Fuses, relays and wiring ducts of a switch panel, about 2 kg in all, need a carrier whose face stands 27 mm ahead of an upright steel mounting plate 545 wide. From the middle of the control area, the mounting plate has M6 threads at x ±257, at heights -98 and 70; the devices' M5 screws come in from the front at x -219, -3 and 213 at heights 84 and -91 for two ducts 40 wide, at x -224, -10 and 204 at height -4 for a DIN rail, and at x 232 at heights -39.5 and 32.5 for an upright duct. Nobody can reach behind the carrier once it is in place, the air is dry and filtered, and 500 are made a year.

A flat plate on spacers would need loose parts behind it. One sheet folded to a hat makes its own legs: four bends set the face 27 mm forward and turn 25.5 mm feet outward at both sides. The feet lie on the mounting plate within its 545 width, and their four 6.6 holes take the M6 screws from the front.

The sheet is 2.28 mm galvanised steel, cut by laser and folded, which needs no tool of its own at this volume. Indoors the zinc is protection enough, so it isn't painted.

The face is 494 wide and 218 high, which backs the ducts over nearly their whole area. Eleven holes of 6.4 take self-clinching M5 nuts, because no spanner reaches the back later. The 24.7 behind the face leaves room for the nuts and the screws' ends.

The model, in OpenSCAD:

```openscad
// Control plate.

$fn = 96;

GA13 = 2.28;
CLEAR_6 = 6.6;
CLINCH_5 = 6.4;
PLATE_W = 545;
PLATE_Y = 359;

// heights are measured from the base
CONTROL_Y = 332;
CONTROL_Z = 829;
CONTROL_H = 218;
CONTROL_W = 494;
CONTROL_SCREWS = [for (x = [-257, 257], z = [-98, 70]) [x, CONTROL_Z + z]];
RAIL_Z = 825;
RAIL_SCREWS = [-224, -10, 204];

// length, middle of the floor (x, z), upright
DUCTS = [
    [492, [-3, 913], false],    // top
    [492, [-3, 738], false],    // lower
    [132, [236, 825.5], true],  // link
];
DUCT_OFF = 4;

flange = PLATE_Y - CONTROL_Y - GA13;
eps = 0.1;

function reversed(points) = [for (i = [len(points) - 1 : -1 : 0]) points[i]];

// The right half of an outline, and its mirror image.
function symmetric(points) =
    concat(points, [for (p = reversed(points)) [-p.x, p.y]]);

function arc(centre, r, start, end, steps = $fn / 4) =
    [for (i = [0 : steps])
        let (a = start + (end - start) * i / steps)
        centre + r * [cos(a), sin(a)]];

function duct_screws(length) =
    concat([-length / 2 + 30, length / 2 - 30], length > 400 ? [0] : []);

// The ducts' screws on the plate, as (x, z).
function duct_holes() =
    [for (duct = DUCTS, s = duct_screws(duct[0]))
        duct[2] ? duct[1] + [-DUCT_OFF, s] : duct[1] + [s, 0]];

function control_plate_holes() =
    concat(duct_holes(), [for (x = RAIL_SCREWS) [x, RAIL_Z]]);

// The section of the bent sheet; r is the inner radius.
module folded(t, r) {
    upper = [CONTROL_W / 2 + r, flange - r];
    lower = [CONTROL_W / 2 - r - t, r + t];
    face = symmetric(concat(
        [[PLATE_W / 2, flange]],
        arc(upper, r, 90, 180),
        arc(lower, r + t, 0, -90)
    ));
    back = symmetric(concat(
        [[PLATE_W / 2, flange + t]],
        arc(upper, r + t, 90, 180),
        arc(lower, r, 0, -90)
    ));
    polygon(concat(face, reversed(back)));
}

// Round holes along Y at places (x, z).
module holes(d, places, start, end) {
    for (p = places)
        translate([p.x, end + eps, p.y])
            rotate([90, 0, 0])
                cylinder(d = d, h = end - start + 2 * eps);
}

difference() {
    linear_extrude(height = CONTROL_H, center = true)
        folded(GA13, GA13);
    translate([0, 0, -CONTROL_Z]) {
        holes(CLEAR_6, CONTROL_SCREWS, flange, flange + GA13);
        holes(CLINCH_5, control_plate_holes(), 0, GA13);
    }
}
```
